Two of these guide the hardened 4.46 mm spindle of a dial indicator, one at each end, so 3,000 are needed a year. Each sits in a 6 mm counterbore, 4.3 mm deep, in the end of a stainless stem, and may stand up to 1 mm beyond that end. The spindle slides 26.2 mm, often snapping back, with a side load of about 0.25 N. Side play should stay under 0.03 mm, as it shifts the reading. The bushes also take the end stops: a steel shoulder 5.5 mm across lands on one, and a rubber ring of 4.1 mm bore and 1.6 mm cord on the other. There is no lubrication to rely on, and some dust.

Nickel silver runs well against hardened steel and doesn't rust. The body is 6.02 mm across, a press fit of 0.02 mm, and 4 mm long, so it stays clear of the counterbore's floor.

A flange 6.8 mm across and 0.8 mm thick lies on the stem's end. The stops strike this flange, so a blow can't drive the bush deeper. It also gives the 5.5 mm shoulder a landing 0.5 mm wide round the bore.

The bore is made 4.5 mm, 0.04 mm over the spindle. Pressing in closes it by about 0.015 mm, which leaves 0.025 mm of play. Outside and bore are turned in one holding, so they run true to each other; the flange's face follows in a second. The inner end has a 0.15 mm chamfer to start the press.

CAD program (CadQuery, mm):

```python
"""Bush."""

import cadquery as cq

PRESS = 0.02
BUSH_BORE = 4.5
BUSH_D = 6
BUSH_L = 4
BUSH_FLANGE_D, BUSH_FLANGE_T = 6.8, 0.8

bush = (
    cq.Workplane("XY", origin=(0, 0, -BUSH_L))
    .circle((BUSH_D + PRESS) / 2)
    .extrude(BUSH_L)
    .faces(">Z")
    .workplane()
    .circle(BUSH_FLANGE_D / 2)
    .extrude(BUSH_FLANGE_T)
    .faces("<Z or >Z")
    .edges()
    .chamfer(0.15)
    .faces(">Z")
    .workplane()
    .hole(BUSH_BORE)
)

result = bush
```
